- Floor of a benchtop liquid handler's tower. It ties two side beams to two uprights. Datum: middle of the tower's plan, x right, y back.
- Beams, 10 mm thick, stand on it at x ±198. Their M4 threads are at y -90, 0 and 102.
- Uprights, 20 x 46 mm, stand with their outer faces at x ±266, centred on y 3. M4 threads: x ±256, y -12 and 18.
- Covers surround the rest: inner faces at x ±263 and y ±113, corner radius 27 mm. Their M3 threads, at x ±256, y -56 and 64, vary by some tenths.
- An 18 mm wide energy chain lies along x -67.5, held by M3 screws at y -36 and -28.
- Six feet, 20 mm across and 5 mm high, are glued underneath at (±215, ±102) and (±256, 3).
- In a crash one upright pulls up with 203 N, and the beam beside it holds down.
- Two people carry the machine, so mass counts.
- 150 a year.

The base has to join beams and uprights in one plane and stay light. It is a flat 5 mm plate of 6061-T6, profile cut, with two M3 threads tapped for the chain, then anodised.

- **Strength:** the crash bends it between upright and beam with 203 x 58 = 11.8 N m. If only the 46 mm band under the upright carried this, less a 4.5 mm screw hole, the stress would be 6 x 11,800/(41.5 x 5²) = 68 MPa, far below yield.
- **Outline:** it stays 0.4 mm inside the covers. Only the two bands reach x ±266, so that the uprights stand on metal over their full thickness.
- **Windows:** two openings of 90 x 100 mm save about 0.24 kg. The strip between them carries the chain.
- **Holes:** 4.5 mm for the M4 screws, whose 4 mm heads clear the bench by 1 mm. The covers' holes are 3.8 mm, to take up their scatter.

Between the beams the front edge is set back.

The model, in build123d:

```python
"""Base."""

from collections import namedtuple
from build123d import *

CLEAR = {3: 3.4, 4: 4.5, 5: 5.5}
WIDE_M3 = 3.8
WIDTH = 532
DEPTH = 232
CORNER_R = 30
BASE_T = 5
COVER_T = 3
SEAM = 0.4
BAND_Y = 119
BAND_W = 46
UPRIGHT_T = 20
SIDE_X, MID_Y = WIDTH / 2, DEPTH / 2
FIX_X = SIDE_X - UPRIGHT_T / 2
SIDES = (-1, 1)
SIDE_CLEATS = [(s * FIX_X, y) for y in (60, 180) for s in SIDES]
UPRIGHT_SCREWS = (-15, 15)
BEAM_X = 193
BEAM_T = 10
BEAM_SCREWS = (26, MID_Y, DEPTH - 14)
BASE_SETBACK = 20  # between the beams
DECK_Y = -108
Chain = namedtuple("Chain", "across fixed moving bend radius")
DECK_CHAIN = Chain(-67.5, 75, DECK_Y + 38, 95, 23)
CHAIN_SCREWS = (5, 13)
BASE_THREADS = [(DECK_CHAIN.across, DECK_CHAIN.fixed + y - MID_Y) for y in CHAIN_SCREWS]


def drill(points, d, depth=None, z=0, face=None):
    """Holes in the part being built, from height z or from a face; a thread is drawn at its major diameter."""
    with Locations(face or Plane.XY.offset(z)), Locations(*points):
        Hole(d / 2, depth)


def footprint(inset):
    """The tower's plan, about its middle."""
    with BuildSketch() as plan:
        RectangleRounded(WIDTH - 2 * inset, DEPTH - 2 * inset, max(CORNER_R - inset, 12))
    return plan.sketch


def centred(points):
    return [(x, y - MID_Y) for x, y in points]


with BuildPart() as base:
    with BuildSketch():
        add(footprint(COVER_T + SEAM))
        with Locations((0, BAND_Y - MID_Y)):
            Rectangle(WIDTH, BAND_W)
        with Locations((0, -MID_Y)):
            RectangleRounded(2 * BEAM_X, 2 * BASE_SETBACK, 4, mode=Mode.SUBTRACT)
        with Locations((-125, 0), (125, 0)):
            RectangleRounded(90, 100, 15, mode=Mode.SUBTRACT)
    extrude(amount=BASE_T)
    drill(centred((s * (BEAM_X + BEAM_T / 2), y) for s in SIDES for y in BEAM_SCREWS), CLEAR[4])
    drill(centred((s * FIX_X, BAND_Y + y) for s in SIDES for y in UPRIGHT_SCREWS), CLEAR[4])
    drill(centred(SIDE_CLEATS), WIDE_M3)
    drill(BASE_THREADS, 3)

result = base.part
```
